Needed: 120 shafts a year for a robot's chain hoist. The shaft takes torque from a gearbox in the middle and gives it to two chain sprockets.

- Datum: mid-length of the gearbox, which has a hollow output shaft of 40 mm bore and 152 mm length.
- Sprockets: 40 mm bore, from 98 to 143 mm out on each side. Their teeth must stand in step, so that both chains pull alike. Each has its keyway in line with a tooth gap, and opposite it an M8 set screw that holds it in place along the shaft.
- Ball bearings: 40 mm bore, centred 175 mm out on each side, clamped by set screws.
- The gearbox and sprocket bores are keyed for standard 12 x 8 keys, 5 mm deep in the shaft.
- Peak torque is 640 N m, half to each sprocket. Each chain also pulls across the shaft with up to 3.8 kN.
- It starts, stops and reverses all day, in dust.
- Sprockets and bearings must slide off for repair.

Every neighbour has a 40 mm bore, so the shaft is one plain diameter from end to end, 400 mm long. Sprockets and bearings slide on from either end, and there are no shoulders to turn. At 320 N m each way the torsion is only 25 MPa. The chain's 3.8 kN, 70 mm inside each bearing, bends it with 42 MPa. So the bores set the diameter, not strength.

The keys decide the material. Their seats are 5 mm deep in the middle, but the shaft's curve leaves the walls only 4.1 mm high. Torque at the gearbox puts 640 / 0.02 = 32 kN on a 110 mm key, which bears on 98 x 4.1 mm of the shaft: 80 MPa. Each 40 mm sprocket key sees 16 kN on 28 x 4.1 mm, or 139 MPa at peak. C45 takes that, reversing all day; soft mild steel would leave less in hand.

The bar is sawn, laid in V-blocks and milled with all three keyways on one side in one clamping. That also puts the sprockets' teeth in step. The keyways are 11.97 mm wide, so the keys press in and don't rock on reversal. Grinding finishes the diameter. Each end is turned to a 1 mm chamfer: sprockets and bearings would catch on a square edge as they slide on.

CAD program (CadQuery, mm):

```python
"""Cross shaft."""

import cadquery as cq

SHAFT_D = 40
SHAFT_L = 400
END_CHAMFER = 1  # leads sprockets and bearings on
KEY_H = 8
KEY_SEAT = 5
KEYWAY_W = 11.97
SHAFT_KEYS = [(0, 110), (-121, 40), (121, 40)]

shaft = (
    cq.Workplane("YZ", origin=(-SHAFT_L / 2, 0, 0))
    .circle(SHAFT_D / 2)
    .extrude(SHAFT_L)
    .edges("%CIRCLE")
    .chamfer(END_CHAMFER)
)

for x, length in SHAFT_KEYS:
    keyway = (
        cq.Workplane("XY", origin=(x, 0, SHAFT_D / 2 - KEY_SEAT))
        .slot2D(length, KEYWAY_W)
        .extrude(KEY_H)
    )
    shaft = shaft.cut(keyway)

result = shaft
```
